This is the moving flank of a kart's jackshaft pulley, and it slides 12.3 mm away from the belt as the drive shifts up. At rest, taking the belt's mid-plane as datum, its 13° flank stands 10.45 mm off at radius 90 mm. The belt, 11.4 mm thick, runs at pitch radii from 90 down to 65.5 mm, with its back 2.8 mm outside the pitch line. A cast carrier holds the part from behind: it has a 45 mm pilot, a seat 90 mm across at 11 mm from the datum, and three M6 holes at radius 38 mm. The screw heads are 3.3 mm high and face the belt. Rivet heads on the opposite sheave reach the datum at radii of 27 to 38 mm. Clamping is up to 1,420 N and torque 44 N m, in dust and spray. The room is 215 mm across, and 30,000 are wanted yearly.

A light disc with a true cone is wanted in quantity, so it is drawn from 2.5 mm S235, pierced afterwards and zinc plated.

The centre is dished away from the belt, with its front face 8.5 mm from the mid-plane. The screw heads then end at 5.2 mm and pass the opposite rivets with about 5 mm to spare. The dish is flat to radius 47 mm, which covers the carrier's seat.

From the dish the sheet comes forward into a 7 mm bend, and from radius 58.1 mm it runs out as the 13° cone. With the belt down at 65.5 mm its inner edge lies at 56.9 mm, so the innermost 1.2 mm of its flank stands over the bend, about 0.1 mm clear of the sheet at most, and the other 10.2 mm bears on the cone. The cone ends at 92.8 mm, level with the belt's back at rest. There the rim turns back through a 4.5 mm bend to 192.5 mm across, which stiffens the edge.

The 45.2 mm hole centres on the pilot, and three 6.6 mm holes clear the screws.

The part in CadQuery (millimetres):

```python
"""Driven movable sheave."""

from math import radians, tan
import cadquery as cq

BELT_W = 22.2
CORD = 2.8
FLANK = 13  # half the angle of the grooves and of the seated belt
LOW_DRIVEN = 90
TAPER = tan(radians(FLANK))
PITCH_W = BELT_W - 2 * CORD * TAPER
SHEET = 2.5
LOOSE = 0.2
DRIVEN_D = 192.5
RIM_Z = 16.25
RIM_BEND = 4.5
BOSS_FOOT, BOSS_FLAT, BOSS_Z = 54, 48.5, 8.5
SCREW_AT = 56
SCREW_R = 38
SCREW_HOLE = 6.6
PILOT_D = 45
DRIVEN_CONE = [*[(r, PITCH_W / 2 + (r - LOW_DRIVEN) * TAPER) for r in (BOSS_FOOT, DRIVEN_D / 2)], (DRIVEN_D / 2, RIM_Z)]
DRIVEN_MOVABLE = ([(0, BOSS_Z), (BOSS_FLAT, BOSS_Z), *DRIVEN_CONE], [3, 7, RIM_BEND], SHEET)


def pressing(corners, radii, thickness):
    """Sheet that lies inside a rounded line turned about Z, open at the rim."""
    section = cq.Sketch().polygon([*corners, (0, corners[-1][1]), corners[0]])
    for (r, z), bend in zip(corners[1:-1], radii):
        section = section.reset().vertices(cq.selectors.NearestToPointSelector((r, z, 0))).fillet(bend)
    return (
        cq.Workplane("XZ")
        .placeSketch(section.reset())
        .revolve(360, (0, 0, 0), (0, 1, 0))
        .faces(">Z")
        .shell(-thickness)
    )


result = (
    pressing(*DRIVEN_MOVABLE)
    .faces(">Z")
    .workplane(origin=(0, 0, 0))
    .hole(PILOT_D + LOOSE)
    .polarArray(SCREW_R, SCREW_AT, 360, 3)
    .hole(SCREW_HOLE)
)
```
